Between a truck's fixed drive plate and the slewing bearing under it, something must centre one on the other and hold them apart. The bearing's fixed inner ring has a 115 mm bore, twelve M8 threads on a 139 circle and an outside of 177.5 mm; its outer ring turns in the same plane and must stay at least 5 mm from the plate. The plate has a 100 mm hole in a milled seat 170 mm across and 1 mm deep, five motor leads from a clamp in a 70 mm opening pass up the middle, the joint carries 7.3 kN of wheel load and 3.4 kN of braking at the floor, 480 mm lower, and 120 are made a year.

One turned ring does both jobs. Below, a 114.95 mm spigot 4 mm long enters the bearing; above, a 99.95 mm spigot 6 mm long enters the plate. Turning lets me keep the two concentric, which is what centres the bearing on the plate.

The flange between them is 7 mm thick. The plate's seat is sunk 1 mm, so the turning ring clears the plate by 6. Its diameter of 165 fits the 170 seat and stays on the fixed ring.

Wheel load and braking moment, 3.4 kN x 480 mm = 1.6 kN m, press on it with about 6 MPa at most, so plain C45 is ample. Thick tube as stock saves boring out a solid bar. The bore is 80 mm with 2 mm chamfers, wider than the leads' opening and without an edge to cut them. Twelve 9 mm holes let the bearing's screws pass through and clamp the stack. Blackening is enough indoors.

The part in OpenSCAD (millimetres):

```openscad
// Pilot ring.

$fn = 180;

CLEAR = 9;  // M8 clearance hole, ISO 273
PILOT_RING_T = 7;
PILOT_RING_D = 165;
PILOT_RING_BORE = 80;
PILOT_RING_SPIGOT = 100;
SLEWING_N = 12;  // holes in each ring
SLEWING_PCI = 139;  // inner ring's holes' circle
eps = 0.01;

// A round piece from the (diameter, z) points of its half section.
module turned(points)
    rotate_extrude()
        polygon([for (p = points) [p[0] / 2, p[1]]]);

module pilot_ring() {
    low = -4;
    high = PILOT_RING_T + 6;
    spigot = PILOT_RING_SPIGOT - 0.05;
    turned([
        // outside
        [114, low],
        [114.95, low + 0.5],
        [114.95, 0],
        [PILOT_RING_D, 0],
        [PILOT_RING_D, PILOT_RING_T],
        [spigot, PILOT_RING_T],
        [spigot, high - 0.5],
        [spigot - 1, high],
        // bore, chamfered at both ends
        [PILOT_RING_BORE + 4, high],
        [PILOT_RING_BORE, high - 2],
        [PILOT_RING_BORE, low + 2],
        [PILOT_RING_BORE + 4, low]
    ]);
}

difference() {
    pilot_ring();
    for (i = [0 : SLEWING_N - 1])
        rotate([0, 0, i * 360 / SLEWING_N])
            translate([SLEWING_PCI / 2, 0, -eps])
                cylinder(d = CLEAR, h = PILOT_RING_T + 2 * eps);
}
```
